Inside a robot joint, a 5.1 mm bundle of wires passes through a hollow motor shaft that spins at up to 2,000 rpm; this part shields the wires and carries the slow output's angle back to a sensor. Measured from the output face, it is held in the output flange's 10 mm bore between 1 and 9.5 mm, with its front end against a lip where that bore narrows to 8 mm, runs in a 10 mm plastic bush in the shaft from 73.5 to 79.5 mm, and carries a magnet ring (bore 9.5 mm, 1.5 mm thick) whose rear face must stand 2 mm before the circuit board at 84 mm. The shaft's bore is 10.5 mm, only the bush's drag loads the part, and 200 are needed a year.

The part has to be thin, straight and round, and must not disturb the magnet's field. Aluminium is not magnetic, so I turn the tube from 6061-T6 and grind the outside where it runs in the bush.

It is 81 mm long. The outside is 9.95 mm: 0.05 mm of play in the bush, and a thin gap for adhesive in the flange. The bore is 8 mm, so the 5.1 mm bundle can twist freely. That leaves a wall just under 1 mm, enough when only bush drag loads it.

At 80.5 mm the outside steps down to 9.46 mm for the magnet ring. With the tube pushed home against the flange's lip, the shoulder sets the ring's depth, so its rear face ends at 82 mm, 2 mm before the board, with no measuring during assembly.

The part in CadQuery (millimetres):

```python
"""Large cable tube. Ground to run in the rotor shaft's bush, with a shoulder for the output's encoder ring."""

import cadquery as cq

SLIP = 0.04  # off every spigot and bonded shaft

# The module's output face is z = 0, and depths run back from there.
tube = (10, 8)  # outside, bore
magnet = 1.5  # thickness of the output's encoder ring
board = 84

TUBE_START = 1
TUBE_PLAY = 0.05
TUBE_STEP = 0.5
MAGNET_GAP = 2

ring_seat = board - MAGNET_GAP - magnet

outside, seat, end = tube[0] - TUBE_PLAY, tube[0] - TUBE_STEP - SLIP, ring_seat + magnet

result = (
    cq.Workplane("XZ")
    .polyline([
        (tube[1] / 2, -TUBE_START),
        (outside / 2, -TUBE_START),
        (outside / 2, -ring_seat),
        (seat / 2, -ring_seat),
        (seat / 2, -end),
        (tube[1] / 2, -end),
    ])
    .close()
    .revolve(360, (0, 0), (0, 1))
)
```
